Please design the right half of a 50 mm clear ball for a 24 g flying toy. It should glitter like cut glass, weigh little and survive 1.5 m falls. We need 300,000 a year.

Datum: ball's centre; x rearward, y up, z away from the seam.

- Left half: 20-sided rim, flats 25.0 from the centre. Its tongue is 0.8 high and 0.6 thick, outer flats at 24.35, with gaps for the charging plug and the switch, at 26° forward and 18° rearward from the bottom. It has 2.15 holes, ending 2.7 past the seam, at (-17, -11.5), (19, -9.7) and (4.6, 20.2), and 1.6 through holes with seats 2.2 from the seam at (±14.3, 0). Its rim has half-round vents of 5, 4 and 3, at 27, 46 and 65° forward from the top.
- Circuit board: 0.8 thick, centred on the seam, lower rim at a radius of 23.5, 2.2 holes at the first two places. The charging plug pushes on it.
- Frame: 1.3 thick ears on the seam, with 2.95 slots at (±14.3, 0); 3.3 collar through the top.
- Infrared receiver: 4 mm lens, looking down at x 0, z 5.2.

Low weight, clarity and falls point to clear ABS, moulded in one piece with flat facets, twenty to a ring. The wall is 0.9 mm; each further 0.1 mm would add 0.4 g to this half. A rebate 0.9 mm deep takes the left half's tongue and leaves a lip of about 0.55 mm outside it.

Two 4.4 mm posts end in 2.8 mm spigots that carry the frame's ears. Their 1.1 mm pilots take 1.4 mm thread-forming screws from the left. Beyond the pilot, each post is cored from outside, so its walls there stay near 1 mm and don't sink.

Three 2 mm pins find the other half, and two of them also find the board. Ribs tie those two board posts to the wall against the plug's push, and two more back the board's lower rim. A notch 7.4 mm deep gives the receiver its view. The mould's gate sits on a small button at the pole.

The ribs start 0.4 mm from the seam, at the board's face. If the board posts' ribs crossed the rebate at that height, they would meet the 0.8 mm tongue and hold the halves 0.4 mm apart; so outside a radius of 23.6 mm all four ribs start 0.9 mm from the seam, which clears the tongue by 0.1 mm and still backs the board out to its rim. Solid posts for the three pins would be 3.6 mm and more behind a 0.9 mm wall, and would sink the facets; so each has a 1.7 mm core from outside, which widens outward with the draft, ends 1.5 mm from the seam and leaves the post a wall near 1 mm.

The part in FreeCAD (millimetres):

```python
"""Right shell."""

import math
import FreeCAD as App
import Part
from FreeCAD import Vector

BALL_R = 25
DRAFT = 0.6
LEAD_IN = 0.3
PLAY = 0.15  # between two mouldings, on the diameter
FLOAT = 0.1  # the rebate is this much deeper than the tongue is high
WALL = 0.95
FACETS = 20  # in each ring
FACET_SLANTS = [7, 23, 38, 50, 60, 74]  # of each ring, from the seam
FACET_R = 24.8  # the flats' distance from the centre
SHELL_WALL = 0.9
LAP_R = 24.35
LAP_H = 0.8
POLE_Z, BUTTON_D, BUTTON_H = 25, 3.4, 0.3  # each fan of facets ends in a flat with a button
VENTS = [(27, 5), (46, 4), (65, 3)]  # angle from the top, diameter
POST_Y = 14.3
POST_D = 4.4
SPIGOT_D = 2.8
WELL_FLOOR = 2.2
SHELL_SCREW_L = 6
SHELL_PILOT = 1.1
STAY_D = 3.6
STAY_PIN = 2
STAY_PIN_L = 2.4
BOARD_STAYS = [(17, -11.5), (-19, -9.7)]
TOP_STAY = (-4.6, 20.2)
STAY_WEB, RIM_REST_R = 5, 22
RIB_STEP_R = 23.6  # between the board's rim and the tongue; outside it the ribs start at the rebate's floor
STAY_CORE_END = 1.5  # from the seam
BOARD_T = 0.8
USB_ANGLE = 26
SWITCH_ANGLE = -18
RECEIVER_AT, RECEIVER_LENS = (0, -17), 4.8
COLLAR_D = 3.3
EAR_T = 1.3


def sin(angle):
    return math.sin(math.radians(angle))


def cos(angle):
    return math.cos(math.radians(angle))


def polar(r, angle):
    return (r * cos(angle), r * sin(angle))


def lean(height):
    """What the draft takes off a wall over this height."""
    return abs(height) * sin(DRAFT) / cos(DRAFT)


def round_bar(d, z0, z1, at=(0, 0), end_d=None):
    """A round from z0 to z1, d across at z0 and end_d at z1."""
    base = Vector(at[0], at[1], min(z0, z1))
    if end_d:
        low, high = (d, end_d) if z0 < z1 else (end_d, d)
        return Part.makeCone(low / 2, high / 2, abs(z1 - z0), base)
    return Part.makeCylinder(d / 2, abs(z1 - z0), base)


def drafted(d, z0, z1, at=(0, 0)):
    """A round that is d across at z0 and widens toward z1 by the draft."""
    return round_bar(d, z0, z1, at, d + 2 * lean(z1 - z0))


def bore(d, mouth, bottom, at=(0, 0), lead_in=LEAD_IN):
    """A plain hole with a lead-in at its mouth."""
    hole = round_bar(d, mouth, bottom, at)
    return hole.fuse(round_bar(d + lead_in, mouth, mouth + math.copysign(lead_in, bottom - mouth), at, d))


def peg(d, root, tip, at):
    """A round with a chamfered tip."""
    edge = tip + math.copysign(LEAD_IN, root - tip)
    return round_bar(d, root, edge, at).fuse(round_bar(d, edge, tip, at, d - 2 * LEAD_IN))


def ring_outline(r, z, rotation):
    """A regular polygon at height z, with its flats r from the centre."""
    corner_r = r / cos(180 / FACETS)
    points = [Vector(*polar(corner_r, rotation + i * 360 / FACETS), z) for i in range(FACETS)]
    return Part.makePolygon(points + [points[0]])


def faceted_dome(distance):
    """Half a ball of staggered rings of flats, which meet in hexagons and end in a fan."""
    dome = None
    for ring, slant in enumerate(FACET_SLANTS):
        outlines = []
        for z in (0, distance + POLE_Z - FACET_R):
            outlines.append(ring_outline((distance - z * sin(slant)) / cos(slant), z, (ring + 1) * 180 / FACETS))
        frustum = Part.makeLoft(outlines, True, True)
        dome = dome.common(frustum) if dome else frustum
    return dome


def seam_plate(r0, z0, r1, z1):
    """A plate with the seam's outline; its flats lie r0 from the centre at z0, and r1 at z1."""
    return Part.makeLoft([ring_outline(r, z, 180 / FACETS) for r, z in ((r0, z0), (r1, z1))], True, True)


def seam_notch(place, width, depth, radius):
    """An opening in the rim, cut outward along the place's -y."""
    low = width / 2 + lean(2 * depth)
    corners = [(-low, -depth), (low, -depth), (width / 2, depth), (-width / 2, depth), (-low, -depth)]
    profile = Part.Face(Part.makePolygon([Vector(x, -10, z) for x, z in corners]))
    notch = profile.extrude(Vector(0, -BALL_R, 0))
    edges = [e for e in notch.Edges if e.CenterOfMass.z > depth - 0.01 and e.Length > BALL_R - 0.01]
    return notch.makeFillet(radius, edges).transformed(place.toMatrix())


def shell_blank(front):
    """The faceted half with the mast's hole and the vents; front is +1 on the left half, -1 on the right."""
    blank = faceted_dome(FACET_R).cut(faceted_dome(FACET_R - SHELL_WALL))
    blank = blank.fuse(round_bar(BUTTON_D, POLE_Z, POLE_Z + BUTTON_H, end_d=BUTTON_D - 3 * BUTTON_H))
    for angle, d in [(0, COLLAR_D + PLAY)] + VENTS:
        hole = Part.makeCylinder(d / 2, 6, Vector(0, 0, -BALL_R - 3))
        hole.rotate(Vector(0, 0, 0), Vector(1, 0, 0), 90)
        hole.rotate(Vector(0, 0, 0), Vector(0, 0, 1), -front * angle)
        blank = blank.cut(hole)
    return blank


def stay_web(at):
    """A rib from here out to the wall: it ties a board stay against the charging plug's push, or backs the board's rim."""
    turn = App.Rotation(Vector(0, 0, 1), math.degrees(math.atan2(at[1], at[0])))
    place = App.Placement(Vector(at[0], at[1], 0), turn) * App.Placement(Vector(STAY_WEB / 2, 0, 0), App.Rotation())
    return upright_wall(STAY_WEB, SHELL_WALL, BALL_R, BOARD_T / 2, place)


def tongue_room():
    """The ring that the ribs leave free for the left half's tongue."""
    return round_bar(2 * BALL_R, 0, LAP_H + FLOAT).cut(round_bar(2 * RIB_STEP_R, 0, LAP_H + FLOAT))


def post_cores():
    return [drafted(POST_D - 2 * WALL, SHELL_SCREW_L - WELL_FLOOR + 2 * WALL, BALL_R, (x, 0)) for x in (-POST_Y, POST_Y)]


def upright_wall(length, thickness, z0, z1, place):
    """A drafted wall along the place's x, of that size at its top z1."""
    outlines = []
    for z, more in ((z1, 0), (z0, 2 * lean(z1 - z0))):
        x, y = (length + more) / 2, (thickness + more) / 2
        outlines.append(Part.makePolygon([Vector(-x, -y, z), Vector(x, -y, z), Vector(x, y, z), Vector(-x, y, z), Vector(-x, -y, z)]))
    return Part.makeLoft(outlines, True, True).transformed(place.toMatrix())


stays = [(-x, y) for x, y in BOARD_STAYS + [TOP_STAY]]
bars = []
for x in (-POST_Y, POST_Y):
    bars.append(drafted(POST_D, EAR_T / 2, BALL_R, (x, 0)))
for at, z in zip(stays, (BOARD_T / 2, BOARD_T / 2, 0)):
    bars.append(drafted(STAY_D, z, BALL_R, at))
for at in stays[:2] + [polar(RIM_REST_R, -90 - angle) for angle in (SWITCH_ANGLE, USB_ANGLE)]:
    bars.append(stay_web(at))
posts = bars[0].multiFuse(bars[1:]).removeSplitter()
posts = posts.common(Part.makeSphere(FACET_R - 0.15))
posts = posts.cut(tongue_room())

shell = shell_blank(-1)
shell = shell.cut(seam_plate(LAP_R + PLAY / 2, 0, LAP_R, LAP_H + FLOAT))
receiver_place = App.Placement(Vector(-RECEIVER_AT[0], 0, 0), App.Rotation())
shell = shell.cut(seam_notch(receiver_place, 4.4, BOARD_T / 2 + RECEIVER_LENS + 2.2, 2))  # the receiver looks through it
shell = shell.fuse(posts)
for x in (-POST_Y, POST_Y):
    shell = shell.fuse(peg(SPIGOT_D, EAR_T / 2, -EAR_T / 2, (x, 0)))  # carries the frame's ear
    shell = shell.cut(bore(SHELL_PILOT, -EAR_T / 2, SHELL_SCREW_L - WELL_FLOOR + WALL, (x, 0)))
for at in stays:  # pins that find the board and the other half
    shell = shell.fuse(peg(STAY_PIN, BOARD_T, -STAY_PIN_L, at))
    shell = shell.cut(drafted(STAY_D - 2 * WALL, STAY_CORE_END, BALL_R, at))  # cored from outside, so that the facets don't sink
for core in post_cores():
    shell = shell.cut(core)

result = shell.removeSplitter()
Part.show(result)
```
